- Brace at each corner of a robot's battery tray. It leads the bending of the channel that carries an axle down to the tray's floor.
- Datum: outer face of the tray's end plate, underside of the tray floor.
- Welded by its back edge to that end plate, and flat against the outside of the channel's wall.
- Channel walls: 150 to 270 mm up at the front, 214 to 385 mm at the rear, the lowest 11 mm of each being the bend into the channel's floor. One part must fit both.
- A horizontal gusset, 68 mm long, meets its outer face 240 to 245 mm up.
- Neighbouring plates are 4.76 mm aluminium 5052.
- Room outwards: 13 mm at the foot, growing evenly to 79 mm at a height of 225 mm, where a plastic shell slopes past.
- Kerb strike, each side: 3.2 kN rearwards, 10 mm up.
- 120 a year.

At the front the push acts 140 mm below the channel's floor, so each side has 450 N m to bring down to the tray. A flat plate in the plane of that bending does it without a bend, cut from the same 4.76 mm 5052 as its neighbours.

It stands from 2 to 262 mm, nearly the full height of the joint, which keeps the couple's forces low. The shell sets the outline: 8 mm deep at the foot, 76 mm at the top, with its slope following the shell's. The depth is thus greatest where it laps on the channel, and exceeds the gusset's 68 mm.

The rear channel starts higher, and its lowest 11 mm are bend, so the lap on flat wall there is only 37 mm tall; I carry the full 76 mm depth up to the top for that reason. Outer corners are rounded, the one nearest the shell by 20 mm.

CAD program (CadQuery, mm):

```python
"""Knee. Laps on the channel's wall and leads its bending down to the floor of the tray.

x runs outward from the tray's end plate, y upward; the underside of the tray floor is at y = 200. The thickness lies along z, half on each side of 0.
"""

import cadquery as cq

PLATE = 4.76
KNEE = [(0, 202), (8, 202), (76, 425), (76, 462), (0, 462)]

knee = cq.Workplane("XY").polyline(KNEE).close().extrude(PLATE / 2, both=True)

for (x, y), radius in zip(KNEE, [0, 3, 20, 8, 0]):
    if radius:
        corner = cq.selectors.NearestToPointSelector((x, y, 0))
        knee = knee.edges("|Z").edges(corner).fillet(radius)

result = knee
```
